Palm cap for the emergency stop on a robot's back: pushed to stop, pulled to release. Zero is the body's skin at the button's axis, outward positive. The skin is a cone, 206 mm in radius there and leaning in 23° toward the top.

The switch's plunger is 16 mm in diameter, ends at 6, and moves in by 4. A 3 mm cross hole at height 3 takes a 2.9 mm tapping screw, driven from the side. Round the plunger is a fixed guide cup, 40.6 mm in bore, with its mouth at −0.5 and its floor at −22.

A yellow plate covers the skin up to 1.7, with a 68 mm hole. When the button is latched, fingertips need 9 mm behind the cap's rim.

ISO 13850 asks for red. Design for a 200 N palm blow, also off centre. 300 a year.

At 300 a year, a curved cap with a deep boss is best sintered in PA12, without a mould; it is then filled and painted red, with the boss and the socket masked. Sintering can take 0.15 mm of the play on each side, and filler and paint about as much again: a painted boss could jam in its cup.

The cap is 84 × 88 mm, to be hit with the palm. It is a 3.5 mm plate parallel to the cone, 19 mm proud, with its edge rounded by 2 mm. Latched, it leaves 19 − 3.5 − 4 − 1.7 = 9.8 mm for fingertips.

A 40 mm boss reaches down to −14. It slides in the guide cup with 0.3 mm of play all round, so an off-centre blow is guided on a 40 mm diameter and not by the thin plunger alone. When latched it stays 4 mm above the cup's floor.

The plunger enters a 16.4 mm socket, 20 mm deep, and a cross screw, its head sunk in the boss, pins it for pulling. The rim's strength at its corners is to be tested.

CAD program (FreeCAD, mm):

```python
"""Stop cap. The palm button on the robot's back. It overlaps the torso's opening, and fingertips get behind its rim to pull it free; a cross screw pins it to the plunger."""

import math
import FreeCAD as App
import Part
from FreeCAD import Vector

WALL = 3.5  # formed shells
TORSO_R, TORSO_Z, TORSO_TOP = 240, 263, 446.5
TORSO_LEAN, TORSO_ARC = (8, 23), 260  # the wall leans in by the first angle at the hem, by the second above the arc
STOP_Z, STOP_CAP, STOP_CORNER = 365, (84, 88), 32
STOP_PROUD = 19  # latched, the cap leaves 9.8 mm for fingertips between its rim and the bezel
STOP_STEM = 16
STOP_STEM_TOP = 6
STOP_BOSS = 40
STOP_SOCKET = 20
STOP_PLAY = 0.2
STOP_PIN = (17.5, 3)


def sin(degrees):
    return math.sin(math.radians(degrees))


def cos(degrees):
    return math.cos(math.radians(degrees))


def tan(degrees):
    return math.tan(math.radians(degrees))


def polar(r, angle, centre=(0, 0)):
    return (centre[0] + r * cos(angle), centre[1] + r * sin(angle))


def torso_r(z):
    """Radius of the torso's straight cone."""
    return TORSO_KNEE[0] - (z - TORSO_KNEE[1]) * tan(TORSO_LEAN[1])


TORSO_CENTRE = polar(-TORSO_ARC, TORSO_LEAN[0], (TORSO_R, TORSO_Z))
TORSO_KNEE = polar(TORSO_ARC, TORSO_LEAN[1], TORSO_CENTRE)
STOP = App.Placement(Vector(0, torso_r(STOP_Z), STOP_Z), App.Rotation(Vector(1, 0, 0), TORSO_LEAN[1] - 90))
STOP_PIN_SEAT = Vector(STOP_PIN[0], 0, STOP_PIN[1])  # the screw's head looks to the left, where the bezel curves away from the driver


def turned(points):
    """A body of revolution about z from its half section."""
    section = Part.makePolygon([Vector(x, 0, z) for x, z in points + points[:1]])
    return Part.Face(section).revolve(Vector(0, 0, 0), Vector(0, 0, 1), 360)


def torso_body(out):
    """The torso's skin, or a surface so far outside it."""
    start, end = TORSO_LEAN[0] - 3, TORSO_LEAN[1]
    hem, middle, knee = [
        Vector(x, 0, z)
        for x, z in [polar(TORSO_ARC + out, angle, TORSO_CENTRE) for angle in (start, (start + end) / 2, end)]
    ]
    top = Vector(knee.x - (TORSO_TOP + out - knee.z) * tan(TORSO_LEAN[1]), 0, TORSO_TOP + out)
    arc = Part.Arc(hem, middle, knee).toShape()
    lines = Part.makePolygon([knee, top, Vector(0, 0, top.z), Vector(0, 0, hem.z), hem])
    section = Part.Face(Part.Wire([arc] + lines.Edges))
    return section.revolve(Vector(0, 0, 0), Vector(0, 0, 1), 360)


mouth, seat = STOP_STEM_TOP - STOP_SOCKET, STOP_PIN[0]
boss = Part.makeCylinder(STOP_BOSS / 2, STOP_PROUD - WALL / 2 - mouth, Vector(0, 0, mouth))

cap = Part.makeBox(STOP_CAP[0], STOP_CAP[1], 2 * STOP_SOCKET, Vector(-STOP_CAP[0] / 2, -STOP_CAP[1] / 2, mouth))
cap = cap.makeFillet(STOP_CORNER, [e for e in cap.Edges if e.BoundBox.ZLength > 1])
to_cap = STOP.inverse().toMatrix()
cap = cap.common(torso_body(STOP_PROUD).transformed(to_cap))
rim = [
    e for e in cap.Edges
    if e.BoundBox.ZMin > mouth + 1 and math.hypot(e.CenterOfMass.x, e.CenterOfMass.y) > STOP_CAP[0] / 2 - 1
]
cap = cap.makeFillet(2, rim)
cap = cap.cut(torso_body(STOP_PROUD - WALL).transformed(to_cap))
cap = cap.fuse(boss).removeSplitter()

r = STOP_STEM / 2 + STOP_PLAY
cap = cap.cut(turned([(0, mouth), (r + 0.8, mouth), (r, mouth + 0.8), (r, STOP_STEM_TOP), (0, STOP_STEM_TOP)]))
cap = cap.cut(Part.makeCylinder(1.15, seat, STOP_PIN_SEAT, Vector(-1, 0, 0)))
cap = cap.cut(Part.makeCylinder(3, STOP_BOSS / 2 - seat + 1, STOP_PIN_SEAT, Vector(1, 0, 0)))

result = cap
Part.show(result)
```
